At the elbow of a folding hose arm, the lower link ends in a single eye that turns inside the upper link's fork.

- Lower link: rectangular steel tube, 80 mm deep and 30 mm wide with 3 mm walls. Its square-cut end lies 330 mm from the elbow's axis, and this part is welded to it.
- Fork: 30 mm between its cheeks, with a 2 mm bronze washer on each side of the eye.
- Pin: 30 mm.
- The links fold to 16° between them, and nothing may touch there.
- Load: about 1 kN in the arm's plane and 0.2 kN sideways at 3.58 m.
- The tube's open end should be closed against rain.
- 30 a year, for outdoor use.

Thirty millimetres of fork less two washers leaves 26 mm, so the eye is 25 mm plate with 1 mm of play in all. That thickness also just covers the tube's 24 mm wide opening. Welded all round, the tongue closes the tube.

It is 80 mm wide over its whole length, the same as the tube, so the weld follows the full depth and nothing stands proud when the links fold. The eye's end is rounded at 36 mm, 40 mm beyond the axis.

Sideways, 0.2 kN × 3.58 m = 716 Nm bends the plate about its thin axis. Across the eye the 30 mm hole leaves 50 mm of its width. With 50 × 25² / 6 = 5,208 mm³ that is 137 MPa, safe for S235, which yields at 225 MPa in this thickness.

The outline is laser-cut, and the 30 mm eye is opened after welding so that it stands square to the link.

The part in FreeCAD (millimetres):

```python
"""Arm tongue."""

import FreeCAD as App
import Part
from FreeCAD import Vector

CHEEK = 25
ARM_TUBE = (80, 30, 3)
ARM_EYE = 330


def lug(t, pin, reach, root, tip):
    """An eye plate with its pin at the origin and its root at x = -reach."""
    points = [(-reach, -root / 2), (tip, -tip), (tip, tip), (-reach, root / 2)]
    outline = Part.makePolygon([Vector(x, y, -t / 2) for x, y in points + points[:1]])
    plate = Part.Face(outline).extrude(Vector(0, 0, t))
    corners = [
        e for e in plate.Edges
        if abs(e.CenterOfMass.x - tip) < 1e-4 and abs(e.CenterOfMass.z) < 1e-4
    ]
    plate = plate.makeFillet(tip - 4, corners)
    return plate.cut(Part.makeCylinder(pin / 2, t + 2, Vector(0, 0, -t / 2 - 1)))


def make_arm_tongue():
    return lug(CHEEK, 30, ARM_EYE, ARM_TUBE[0], 40)


result = make_arm_tongue()
Part.show(result)
```
